A wafer stage needs its top plate, which slides ±78 mm in x and carries the shuttle. Datum: optical axis, z 0 on the plate below. Keep it light.

Hold the outer rails of two 250 mm ways: tops at z 7, outer edges at y −93 and 65, M4 threads every 25 mm from x −112.5 to 112.5, at y −89.5 and 61.5. The front rail must be pushed inward for preload.

The X nut's tab, 24 mm wide and centred on x 11.8, reaches in from the rear to y 70, top at z 6.5. It has two M3 threads at y 75.5, x 2.8 and 20.8, and pushes 340 N. Drive blocks start at y 103.

The shuttle plate lies at z 12. Three M3 screws at (−139.5, 6.5), (141, −53.5) and (143, 60) pull it down with 670 N each, against jacks on 6 × 1.5 mm pads at (−146.5, 6.5), (141, −60) and (136, 58). A cover's post at (140, −89) has an M2.5 stud that ends level with the shuttle plate's underside and needs room below.

Clean room; 100 a year.

I mill this plate from stretched 6061-T6, 11 mm thick, which fills the space up to the shuttle plate and leaves 1 mm below. The way seats come last, after the plate has relaxed.

The grooves are 6 mm deep, and 6.5 mm over the rails that stay below. The wall at y 65 locates the rear rail. The front groove is 1 mm wider than its rail needs, and ten M3 set screws through the front edge push that rail inward. The M4 heads are sunk 2.4 mm, because the shuttle plate lies directly above them.

A pocket 24.1 mm wide keys the nut's tab against the 340 N thrust. Each jack pad has a seat 6.1 mm across and 1.5 mm deep, and spreads the pull to 670 / 28.3 = 24 MPa on the aluminium.

An opening of 100 × 75 mm between the ways saves 100 × 75 × 11 × 0.0027 = about 220 g.

The part in CadQuery (millimetres):

```python
"""Top plate. Here z 0 is its underside, 1 mm above the brief's datum."""

import cadquery as cq


def grid(xs, ys):
    return [(x, y) for x in xs for y in ys]


def both(size, middle=0):
    return (middle - size, middle + size)


def row(count, pitch, middle=0):
    return [middle + (k - (count - 1) / 2) * pitch for k in range(count)]


def shifted(points, x, y):
    return [(u + x, v + y) for u, v in points]


def beside(ways, reach):
    """A strip along each of a pair of ways, from its rollers outward, or inward if reach is negative."""
    return [sorted((way, way + side * reach)) for way, side in zip(ways, (-1, 1))]


CLEAR = {2: 2.4, 2.5: 2.9, 3: 3.4, 4: 4.5}
COUNTERBORE = {2.5: 5.2, 3: 6, 4: 8}
BASE_Z = 29
BASE_T = 13
MID_T = 9
TOP_T = 11
GAP = 1
MID_Z = BASE_Z + BASE_T + GAP
TOP_Z = MID_Z + MID_T + GAP
LEFT, RIGHT, FRONT, TOP_REAR = -155, 150, -104, 102
TRAVEL = 78
WAY_W = 18
WAY_H = 8
WAY_RELIEF = 0.5
WAY_HOLE = 5.5
WAY_PITCH = 25
X_WAY_L, X_WAY_YS, X_WAY_SEAT = 250, (-84, 56), 1
X_WAY_Z = MID_Z + MID_T - X_WAY_SEAT
X_WAY_ROW = row(X_WAY_L // WAY_PITCH, WAY_PITCH)
X_OUTER_SCREWS = grid(X_WAY_ROW, (X_WAY_YS[0] - WAY_HOLE, X_WAY_YS[1] + WAY_HOLE))
X_GROOVES = [both(WAY_W / 2 + GAP, X_WAY_YS[0]), (X_WAY_YS[1] - WAY_W / 2 - GAP, X_WAY_YS[1] + WAY_W / 2)]
X_GROOVE_DEEP = X_WAY_Z + WAY_H - TOP_Z
X_INNER_RELIEFS = beside(X_WAY_YS, -WAY_W / 2 - GAP)
X_OUTER_SINK = 2.4
TOP_SINK = 3.2
X_PRELOAD = grid(X_WAY_ROW, [X_GROOVE_DEEP - 2.5])
SEAT = -12
X_DRIVE_AT = (152, 123, MID_Z + MID_T - SEAT)
BEARING_W = 5
BLOCK_L = 45
CAP_T = 5
SEAT_DEEP = 2 * BEARING_W - 0.2  # depth of the X drive's bearing seat, which helps to place the nut
CAP_X = SEAT_DEEP - BLOCK_L - 2 * BEARING_W
STOP_X = CAP_X - CAP_T
BOSS_H = 21
TAB_L = 24
TAB_T = 5
TAB_Y = (-53, -14.5)
NUT_X = STOP_X - TRAVEL - TAB_L / 2
TAB_SCREWS, TAB_TOP = grid(both(9), [-47.5]), TAB_T - BOSS_H / 2
X_TAB_SCREWS = shifted(TAB_SCREWS, X_DRIVE_AT[0] + NUT_X, X_DRIVE_AT[1])
TAB_SEAT = TAB_L + 0.1  # the pocket's walls key the tab against the screw's thrust
X_TAB_POCKET = (*both(TAB_SEAT / 2, X_DRIVE_AT[0] + NUT_X), X_DRIVE_AT[1] + TAB_Y[0] - 0.5, TOP_REAR + 8)
X_TAB_DEEP = X_DRIVE_AT[2] + TAB_TOP - TOP_Z
TOP_OPENING = (*both(50), -50, 25)  # saves weight
LEVEL_SCREWS = [(-139.5, 6.5), (141, -53.5), (143, 60)]
JACK_SCREWS = [(-146.5, 6.5), (141, -60), (136, 58)]
JACK_PAD_T = 1.5
JACK_SEAT = 6.1
GUARD_POSTS = [(-156.5, -63), (140, -89)]


def block(x0, x1, y0, y1, height):
    """A block that stands on the plate's underside."""
    return cq.Workplane("XY").box(x1 - x0, y1 - y0, height, centered=False).translate((x0, y0, 0))


plate = block(LEFT, RIGHT, FRONT, TOP_REAR, TOP_T)

# Straight cuts right across the plate
for deep, strips in ((X_GROOVE_DEEP, X_GROOVES), (X_GROOVE_DEEP + WAY_RELIEF, X_INNER_RELIEFS)):
    for y0, y1 in strips:
        plate = plate.cut(block(LEFT, RIGHT, y0, y1, deep))

plate = plate.cut(block(*TOP_OPENING, TOP_T).edges("|Z").fillet(6))
plate = plate.cut(block(*X_TAB_POCKET, X_TAB_DEEP).edges("|Z").fillet(3.5))

top = cq.Plane.XY(origin=(0, 0, TOP_T))
for d, sink, points in ((4, X_OUTER_SINK, X_OUTER_SCREWS), (3, TOP_SINK, X_TAB_SCREWS)):
    plate = (
        plate.copyWorkplane(cq.Workplane(top))
        .pushPoints(points)
        .cboreHole(CLEAR[d], COUNTERBORE[d], sink)
    )

plate = (
    plate.copyWorkplane(cq.Workplane(top))
    .pushPoints(JACK_SCREWS)
    .hole(JACK_SEAT, JACK_PAD_T)
    .copyWorkplane(cq.Workplane(top))
    .pushPoints(LEVEL_SCREWS)
    .hole(3)
    .copyWorkplane(cq.Workplane(top))
    .pushPoints(GUARD_POSTS[-1:])  # room for the post's stud
    .hole(CLEAR[3])
    .copyWorkplane(cq.Workplane("XZ", origin=(0, FRONT, 0)))
    .pushPoints(X_PRELOAD)
    .hole(3, X_GROOVES[0][0] - FRONT)
)

result = plate
```
